At the top of a prosthetic shank, a coupling must grip a 30 mm aluminium tube at any angle of toe-out, hold 50 N m of twist, and pass 80 N m of bending to the socket's tilting joint. Measured downward from the centre of that joint's 25 mm radius dome, a four-sided boss, 16 mm across flats and 19 mm over corners, reaches 35.5 mm and tilts 7° in any direction, four M8 × 14 set screws at 90° press it at 31.3 mm, inclined 15°, with 9 kN each, and the tube's end stands at 38.3 mm. A fitter changes toe-out with one hex key, and separates the joint by removing two neighbouring screws; the coupling is worn under trousers in sweat and rain, and 300 are made a year.

One piece does both jobs: a collar for the boss and a split sleeve for the tube. It is turned from stainless 420 bar, then drilled, milled and slit, tempered to 27 HRC, and its 30.02 mm bore ground.

The tube stops on a shoulder and sits 30 mm deep. A 2 mm slit runs up the front to a 6.5 mm round hole, which spreads the strain at its end. Two lugs reach 24 mm from the axis and carry an M5 screw. At 9 N m it pulls 9 kN; as a flexible band that holds 2π × 9 kN × 0.2 × 15 mm = 170 N m, less what it takes to close the steel. That leaves ample margin over 50.

The collar's 25 mm waist clears the boss by 3 mm at its corners, so it slips off the two screws left in. A 27 mm cavity beyond gives the boss room to tilt 7° toward its flats, but not quite toward its corners: with the tip's edge chamfered by 0.5 mm, they reach 9.37 × cos 7° + 35.02 × sin 7° = 13.57 mm from the axis, and strike the 13.5 mm wall at 6.9°. The cavity must be bored to 27.4 mm from the waist's taper to the tube's shoulder, which still carries the tube's end.

The part in FreeCAD (millimetres):

```python
"""Tube clamp. Heights count from the collar's face, 18.3 below the dome's centre; z points down the tube, and -x to the front."""

import math
import FreeCAD as App
import Part
from FreeCAD import Vector

DOME_R = 25
BOSS_TIP = 35.5
BOSS_FLATS = 16
BOSS_SLOPE = 15
SEAT_D, CAVITY_D = 34, 27
WAIST_D, WAIST_FROM, WAIST_TO, CAVITY_FROM = 25, 5.5, 9.5, 14.5  # each set screw has 7 of thread, and the boss slips out past two that stay set
SEAT_FACE = math.sqrt(DOME_R**2 - (SEAT_D / 2) ** 2)
SEAT_DEPTH = math.sqrt(DOME_R**2 - (CAVITY_D / 2) ** 2) - SEAT_FACE
SET_D = 8
SET_LENGTH = 14
SET_BELOW_TIP = 4.2
SET_ANGLES = (0, 90, 180, 270)  # each screw presses with 9 kN at 15 N m; one that ends over 2 deep or proud is changed for the next length
COLLAR_FACE_D, COLLAR_CHAMFER, COLLAR_D, COLLAR_WIDEST, COLLAR_ROUND, TUBE_SEAT = 36.6, 0.8, 42, 14, 5, 20
EDGE = 0.5
CLAMP_HEIGHT, CLAMP_BORE, SLEEVE_D, BAND_D, BAND_FROM, BAND_CHAMFER = 50, 30.02, 33.4, 35, 30, 1.5
CLAMP_NECK, BAND_TO = COLLAR_WIDEST + (COLLAR_D - SLEEVE_D) / 2, CLAMP_HEIGHT - BAND_CHAMFER
LUG_REACH, LUG_WIDTH, LUG_ROOT, LUG_CORNER, LUG_CHAMFER = 24.5, 18, 5, 4, 2
SLIT, RELIEF_D, RELIEF_AT = 2, 6.5, 24  # the lugs close by 0.8 and never meet; the hole's edge takes a small set at the first tightening
PINCH_D = 5
PINCH_OUT = 19.5
PINCH_AT = 39.5
PINCH_CLEAR = 5.5
PINCH_SPOT = 9.5
PINCH_SEAT = 8


def tan(degrees):
    return math.tan(math.radians(degrees))


SET_TIP = Vector(BOSS_FLATS / 2 - SET_BELOW_TIP * tan(BOSS_SLOPE), 0, BOSS_TIP - SET_BELOW_TIP - SEAT_FACE)


def arc(start, end, centre):
    """The shorter arc from start to end about the centre."""
    middle = (start + end) * 0.5 - centre
    return Part.Arc(start, centre + middle * ((start - centre).Length / middle.Length), end).toShape()


def collar_section(corners):
    """A receiver's half section: waist, hollow seat and face, closed by the given corners up the outside and down the inside; a third number rounds the corner."""
    seat_in, seat_out = Vector(CAVITY_D / 2, 0, SEAT_DEPTH), Vector(SEAT_D / 2, 0, 0)
    face_edge = Vector(COLLAR_FACE_D / 2, 0, 0)
    points = [Vector(p[0], 0, p[1]) for p in corners]
    points += [Vector(WAIST_D / 2, 0, WAIST_TO), Vector(WAIST_D / 2, 0, WAIST_FROM), seat_in]
    path = [seat_out, face_edge - Vector(COLLAR_CHAMFER, 0, 0), face_edge + (points[0] - face_edge).normalize() * COLLAR_CHAMFER]
    edges = []
    for i, corner in enumerate(corners):
        point = points[i]
        if len(corner) == 3:
            radius = corner[2]
            back = (path[-1] - point).normalize()
            onward = (points[i + 1] - point).normalize()
            half = back.getAngle(onward) / 2
            setback = radius / math.tan(half)
            first, last = point + back * setback, point + onward * setback
            centre = point + (back + onward).normalize() * (radius / math.sin(half))
            edges += Part.makePolygon(path + [first]).Edges + [arc(first, last, centre)]
            path = [last]
        else:
            path.append(point)
    edges += Part.makePolygon(path + points[len(corners):]).Edges
    edges.append(arc(seat_in, seat_out, Vector(0, 0, -SEAT_FACE)))
    return Part.Face(Part.Wire(edges))


def set_screw_holes():
    direction = Vector(1, 0, -tan(BOSS_SLOPE)).normalize()
    hole = Part.makeCylinder(SET_D / 2, SET_LENGTH + 1, SET_TIP + direction, direction)
    return [hole.rotated(Vector(0, 0, 0), Vector(0, 0, 1), a) for a in SET_ANGLES]


def band_outline():
    """The clamp's band with its lugs, seen along the tube."""
    front, side = LUG_REACH - EDGE, LUG_WIDTH / 2
    root_y = side + LUG_ROOT
    root_x = -math.sqrt((BAND_D / 2 + LUG_ROOT) ** 2 - root_y**2)
    k = (BAND_D / 2) / (BAND_D / 2 + LUG_ROOT)
    corner_x, corner_y = LUG_CORNER - front, side - LUG_CORNER
    edges = [
        Part.Arc(Vector(root_x * k, -root_y * k, 0), Vector(BAND_D / 2, 0, 0), Vector(root_x * k, root_y * k, 0)).toShape(),
        arc(Vector(root_x * k, root_y * k, 0), Vector(root_x, side, 0), Vector(root_x, root_y, 0)),
        Part.LineSegment(Vector(root_x, side, 0), Vector(corner_x, side, 0)).toShape(),
        arc(Vector(corner_x, side, 0), Vector(-front, corner_y, 0), Vector(corner_x, corner_y, 0)),
        Part.LineSegment(Vector(-front, corner_y, 0), Vector(-front, -corner_y, 0)).toShape(),
        arc(Vector(-front, -corner_y, 0), Vector(corner_x, -side, 0), Vector(corner_x, -corner_y, 0)),
        Part.LineSegment(Vector(corner_x, -side, 0), Vector(root_x, -side, 0)).toShape(),
        arc(Vector(root_x, -side, 0), Vector(root_x * k, -root_y * k, 0), Vector(root_x, -root_y, 0)),
    ]
    return Part.Face(Part.Wire(edges))


def clamp_section(bore=CLAMP_BORE):
    outside = [(COLLAR_D / 2, COLLAR_WIDEST, COLLAR_ROUND), (SLEEVE_D / 2, CLAMP_NECK), (SLEEVE_D / 2, BAND_FROM), (LUG_REACH - LUG_CHAMFER, BAND_FROM), (LUG_REACH, BAND_FROM + LUG_CHAMFER),
               (LUG_REACH, BAND_TO - LUG_CHAMFER), (LUG_REACH - LUG_CHAMFER, BAND_TO), (BAND_D / 2, BAND_TO), (BAND_D / 2 - BAND_CHAMFER, CLAMP_HEIGHT)]
    inside = [(CLAMP_BORE / 2 + EDGE, CLAMP_HEIGHT), (bore / 2, CLAMP_HEIGHT - EDGE - (CLAMP_BORE - bore) / 2), (bore / 2, TUBE_SEAT), (CAVITY_D / 2, TUBE_SEAT)]
    return collar_section([*outside, *inside, (CAVITY_D / 2, CAVITY_FROM)])


clamp = clamp_section().revolve(Vector(0, 0, 0), Vector(0, 0, 1), 360)

band = band_outline().extrude(Vector(0, 0, CLAMP_HEIGHT))
band.translate(Vector(0, 0, BAND_FROM))
clamp = clamp.cut(Part.makeCylinder(LUG_REACH + 1, CLAMP_HEIGHT, Vector(0, 0, BAND_FROM)).cut(band))

for hole in set_screw_holes():
    clamp = clamp.cut(hole)

relief = Part.makeCylinder(RELIEF_D / 2, LUG_REACH + 1, Vector(0, 0, RELIEF_AT), Vector(-1, 0, 0))
slit = Part.makeBox(LUG_REACH + 1, SLIT, CLAMP_HEIGHT, Vector(-LUG_REACH - 1, -SLIT / 2, RELIEF_AT))
clamp = clamp.cut(relief.fuse(slit))

for d, start, way in ((PINCH_D, 0, -1), (PINCH_CLEAR, 0, 1), (PINCH_SPOT, PINCH_SEAT, 1)):
    clamp = clamp.cut(Part.makeCylinder(d / 2, BAND_D, Vector(-PINCH_OUT, start, PINCH_AT), Vector(0, way, 0)))

result = clamp.removeSplitter()
Part.show(result)
```
